A hollow gear is wanted for the slewing drive of a robot arm. It turns round a fixed 70 mm cable tube and passes the motor's torque on to a reducer: 142 N m at peak, reversing, at about 1040 rpm.

Along the axis, from the outer face of the first bearing:
- 0 to 13: ball bearing 90 × 115 × 13, free to slide in its housing.
- 13 to 37: a toothed wheel, bored 89.93, about 207 across at its tooth roots, which brings the torque in.
- 57 to 71: three reducer gears, module 2, 40 teeth, on a 90 mm radius.
- 74 to 87: a second bearing of the same size, already in the reducer when this gear is pushed in.

It runs in grease. 400 a year.

The centre distance fixes the teeth: 2 × 90 / 2 − 40 = 50. I hob them in 16MnCr5, then carburise and grind, since three gears load each tooth on every turn. They run from 55 to 72, a little past their mates at both ends.

The bore is 74, which leaves 2 mm all round the tube and an 8 mm wall under the seats.

A key would cut deep into that wall, so the wheel is shrunk on. The seat is 90.01, 0.08 over the wheel's bore. That gives about 28 MPa, and 28 × π × 90 × 20 × 0.12 × 45 mm is some 850 N m, six times the peak. A 94 mm shoulder at 37 stops the wheel.

The same 90.01 seat holds the first bearing tight, but only if its first 13 mm are ground to size after the wheel is on. The shrink draws the 8 mm wall in by some 0.06 under the wheel, and still by about 0.01 at the middle of the bearing, which is all the grip it has. The far journal is 89.98, so it slides into the waiting bearing, and its shoulder stops 0.4 short so that the two bearings are never pinched.

CAD program (build123d, mm):

```python
"""Centre gear 1."""

import math
from dataclasses import dataclass, replace
from functools import cache
from build123d import *

HERE = Location()
FLIP = Rot(180, 0, 0)
PITCH = {3: 0.5, 4: 0.7, 5: 0.8, 6: 1, 8: 1.25, 10: 1.5, 12: 1.75, 16: 2}
CLEARANCE = {3: 3.4, 4: 4.5, 5: 5.5, 6: 6.6, 8: 9, 10: 11, 12: 13.5}
COUNTERBORE = {4: 8, 5: 10, 6: 11, 8: 15, 10: 18, 12: 20}
DRILL_POINT = 140
PLAY = 0.04  # of a spigot in its bore, on the diameter
PRESS = 0.02  # of a dowel in its hole
RING_PRESS = 0.01  # of one ring of each ball bearing, which has C3 clearance
RING_PLAY = 0.02  # of its other ring, which slides into place
END_PLAY = 0.4  # behind a bearing that must not be pinched
STOCK = 3  # on the faces of castings that are machined


def level(axis, height, way=1):
    """A face square to an axis, at a height along it; way=-1 looks back."""
    return axis * Pos(0, 0, height) * (FLIP if way < 0 else HERE)


def polar(radius, angle):
    return radius * math.cos(math.radians(angle)), radius * math.sin(math.radians(angle))


def spaced(count, first=0):
    return tuple(first + 360 * k / count for k in range(count))


def circle_of(pcd, angles):
    return tuple(polar(pcd / 2, angle) for angle in angles)


@dataclass(frozen=True, eq=False)
class Holes:
    """Like holes in one face, whose z points out of the metal. kind: drill, tap, ream, or flat for a counterbore."""

    kind: str
    d: float
    face: Location
    spots: tuple
    depth: float
    pitch: float = 0
    above: float = 1  # the cut begins so far above the face
    lead: float = 1  # the drill goes so far beyond a reamer

    @property
    def core(self):
        return {"tap": round(self.d - self.pitch + 0.001, 1), "ream": round(self.d - (0.2 if self.d <= 13 else 0.5), 1)}.get(self.kind, self.d)

    @property
    def core_depth(self):
        return self.depth + {"tap": 2 * self.pitch, "ream": self.lead}.get(self.kind, 0)

    @property
    def point(self):
        return 0 if self.kind == "flat" else self.core / 2 / math.tan(math.radians(DRILL_POINT / 2))

    @property
    def places(self):
        return [self.face * Pos(x, y) for x, y in self.spots]

    def on(self, place):
        """The same holes, as the piece that stands at this place has them."""
        return replace(self, face=place.inverse() * self.face)

    def at(self, place):
        return replace(self, face=place * self.face)

    def through(self, wall):
        return replace(self, depth=wall + 2 * self.pitch)


@dataclass(frozen=True, eq=False)
class Bolts:
    """Like screws. The heads bear on seat, and the thread begins grip below it."""

    size: int
    length: int
    seat: Location
    spots: tuple
    grip: float
    standard: str = "ISO4762"

    @property
    def places(self):
        return [self.seat * Pos(x, y) for x, y in self.spots]

    @property
    def tapped(self):
        pitch = PITCH[self.size]
        return Holes("tap", self.size, level(self.seat, -self.grip), self.spots, self.length - self.grip + 2 * pitch, pitch)

    @property
    def clear(self):
        return Holes("drill", CLEARANCE[self.size], self.seat, self.spots, self.grip + 1)

    @property
    def clear_from_below(self):
        return Holes("drill", CLEARANCE[self.size], level(self.seat, -self.grip, -1), tuple((x, -y) for x, y in self.spots), self.grip + STOCK + 1)

    def sunk(self, depth):
        return Holes("flat", COUNTERBORE[self.size], level(self.seat, depth), self.spots, depth)

    def at(self, place):
        return replace(self, seat=place * self.seat)


@dataclass(frozen=True, eq=False)
class Seat:
    """A milled floor and the room above it: round, or (length, width, corner radius). A bore that fits has a lead-in."""

    floor: Location
    size: float | tuple
    height: float
    lead: float = 0


DOWEL = (6, 16)
DOWEL_SLOT = (8, DOWEL[0] + PLAY, 2.5)  # in a link, for the dowel of its reducer: length, width, corner radius


def dowel_holes(face, spot, dowel=DOWEL):
    """A dowel across a joint face: its tight hole below the face, and the sliding one above it."""
    d, depth = dowel[0], dowel[1] / 2 + 1
    return Holes("ream", d - PRESS, face, (spot,), depth), Holes("ream", d + PRESS, face * FLIP, ((spot[0], -spot[1]),), depth)


@dataclass(frozen=True)
class Cycloid:
    rating: str
    length: int
    flange_d: int
    flange: tuple  # depths of its two faces
    body_d: int
    body: tuple
    ring_d: int  # circle of the pins
    pins: int
    pin_d: int
    carrier_d: int
    plate: int  # thickness of the output plate
    disc: int
    eccentric_d: int
    bore: int
    module: float
    sun: int
    crank_teeth: int
    gears: tuple
    case_screws: tuple  # size, circle, angles
    output_screws: tuple  # size, spots
    centre_bearing: tuple  # bore, outside, width; empty unless the reducer is hollow
    seal: int  # width of its own lip seal between case and carrier; 0 if it is sold without
    dowel: tuple  # radius and angle, in the output face; between two cranks, where an anvil can back the carrier
    grams: int

    @property
    def crank_radius(self):
        return self.module * (self.sun + self.crank_teeth) / 2

    @property
    def throw(self):
        return round(0.3 * self.ring_d / self.pins, 1)

    @property
    def race(self):
        """Bore, outside and width of a main bearing."""
        return self.carrier_d - 10, self.ring_d + self.pin_d + 4, self.disc * 2 // 3

    @property
    def discs_end(self):
        return self.plate + 2 * self.disc + 1.4

    @property
    def ratio(self):
        return 1 + self.pins * self.crank_teeth / self.sun

    @property
    def output_seal(self):
        return self.carrier_d, self.race[1], self.seal

    @property
    def dowel_hole(self):
        return dowel_holes(HERE, polar(*self.dowel))[0]

    def dowel_slot(self, face):
        """In the link on this output face. It points at the axis: the pilot centres the link, and the dowel only clocks it."""
        (radius, angle), depth = self.dowel, self.dowel_hole.depth
        return Seat(level(face * Rot(0, 0, angle) * Pos(radius, 0), depth, -1), DOWEL_SLOT, depth)

    def case_bolts(self, length, under_head=0, beyond=0):
        size, pcd, angles = self.case_screws
        return Bolts(size, length, level(HERE, under_head - self.flange[0]), circle_of(pcd, angles), self.flange[1] - self.flange[0] + under_head + beyond)

    def output_bolts(self, length, wall):
        size, spots = self.output_screws
        return Bolts(size, length, level(HERE, wall), spots, wall)


def between_cranks(pcd, *offsets):
    return circle_of(pcd, [angle + offset for angle in spaced(3, 60) for offset in offsets])


MOTOR_1_ANGLE = 60  # from the rear, toward the motor side
REDUCER_1 = Cycloid("size 200, hollow, 1960 N m", 94, 336, (71, 101), 290, (10, 123), 260, 44, 8, 252, 34, 20, 44, 70, 2, 50, 40, (97, 111),
                    (12, 314, spaced(16, MOTOR_1_ANGLE)[1:]), (12, between_cranks(210, -21, -7, 7, 21)), (90, 115, 13), 10, (90, 60), 50000)
BACKLASH = 0.05  # of each gear, in modules
WHEEL_1 = 106


@dataclass(frozen=True)
class CentreGear:
    """The reducer's sun, on two bearings round the cable tube, and the wheel that is shrunk on it. One bearing is pressed on it; it slides into the other, which is the reducer's."""

    reducer: Cycloid
    teeth: int
    wheel: tuple
    sun: tuple
    bore: int
    shrink: float

    @property
    def length(self):
        return self.sun[1] + 2 + self.reducer.centre_bearing[2]

    @property
    def shoulder(self):
        return self.length - self.reducer.centre_bearing[2] - END_PLAY

    @property
    def journal(self):
        return self.reducer.centre_bearing[0] + RING_PRESS

    @property
    def pilot(self):
        return self.reducer.centre_bearing[0] - RING_PLAY

    @property
    def neck(self):
        return self.reducer.centre_bearing[0] + 4

    @property
    def half(self):
        journal, neck, tip = self.journal / 2, self.neck / 2, self.reducer.module * (self.reducer.sun / 2 + 1)
        return [(self.bore / 2, 0, -0.5), (journal, 0, -0.5), (journal, self.wheel[1]), (neck, self.wheel[1]), (neck, self.sun[0]), (tip, self.sun[0], -0.5), (tip, self.sun[1], -0.5),
                (neck, self.sun[1]), (neck, self.shoulder), (self.pilot / 2, self.shoulder), (self.pilot / 2, self.length, -0.5), (self.bore / 2, self.length, -0.5)]

    @property
    def wheel_half(self):
        bore, hub, tip, start = (self.journal - self.shrink) / 2, self.neck / 2, self.reducer.module * (self.teeth / 2 + 1), self.reducer.centre_bearing[2]
        return [(bore, start, -0.5), (hub, start), (hub, self.wheel[0]), (tip, self.wheel[0], -0.5), (tip, self.wheel[1], -0.5), (bore, self.wheel[1], -0.5)]


CENTRE_GEAR_1 = CentreGear(REDUCER_1, WHEEL_1, (17, 37), (55, 72), 74, 0.08)


def corners(points):
    """The points of an outline, with each chamfer drawn out."""
    drawn = []
    for before, (x, y, *edge), after in zip([points[-1], *points], points, [*points[1:], points[0]]):
        if edge and edge[0] < 0:
            drawn += [tuple(Vector(x, y) - (Vector(*other[:2]) - Vector(x, y)).normalized() * edge[0])[:2] for other in (before, after)]
        else:
            drawn.append((x, y, *edge))
    return drawn


def outline(points):
    """A sketch through points; a third number rounds that corner or, if negative, chamfers it."""
    points = corners(points)
    with BuildSketch(mode=Mode.PRIVATE) as sketch:
        Polygon(*[point[:2] for point in points], align=None)
        for x, y, radius in [point for point in points if len(point) > 2]:
            fillet(sketch.vertices().sort_by_distance((x, y, 0))[0], radius)
    return sketch.sketch


def turned(half, at=HERE, mode=Mode.ADD):
    """Revolves a half section of (radius, height) points about the z of a place."""
    return revolve(at * (Plane.XZ * outline(half)), Axis(at), mode=mode)


@cache
def gear_outline(module, teeth):
    """Involute teeth of 20 degrees, one of them on +x."""
    pitch = module * teeth / 2
    base, tip, root = pitch * math.cos(math.radians(20)), pitch + module, pitch - 1.25 * module
    foot = max(base, root)

    def half(radius):
        involute = [math.tan(angle) - angle for angle in (math.radians(20), math.acos(min(base / radius, 1)))]
        return math.degrees((math.pi / 2 - BACKLASH) / teeth + involute[0] - involute[1])

    edges = []
    for middle in spaced(teeth):
        for way in (-1, 1):
            edges.append(Edge.make_three_point_arc(*[polar(radius, middle + way * half(radius)) for radius in (foot, (foot + tip) / 2, tip)]))
            if foot > root:
                edges.append(Edge.make_line(*[polar(radius, middle + way * half(foot)) for radius in (root, foot)]))
        edges.append(Edge.make_three_point_arc(*[polar(tip, middle + way * half(tip)) for way in (-1, 0, 1)]))
        edges.append(Edge.make_three_point_arc(*[polar(root, middle + turn) for turn in (half(foot), 180 / teeth, 360 / teeth - half(foot))]))
    return Face(Wire.combine(edges)[0])


def cut_teeth(module, teeth, start, end):
    """Takes the gaps out of a blank that has the tip diameter."""
    gaps = Face(Wire.make_circle(module * (teeth / 2 + 2))) - gear_outline(module, teeth)
    extrude(Pos(0, 0, start) * gaps, end - start, dir=(0, 0, 1), mode=Mode.SUBTRACT)


gear = CENTRE_GEAR_1

with BuildPart() as part:
    turned(gear.half)
    cut_teeth(gear.reducer.module, gear.reducer.sun, gear.sun[0] - 0.5, gear.sun[1] + 0.5)

result = part.part
```
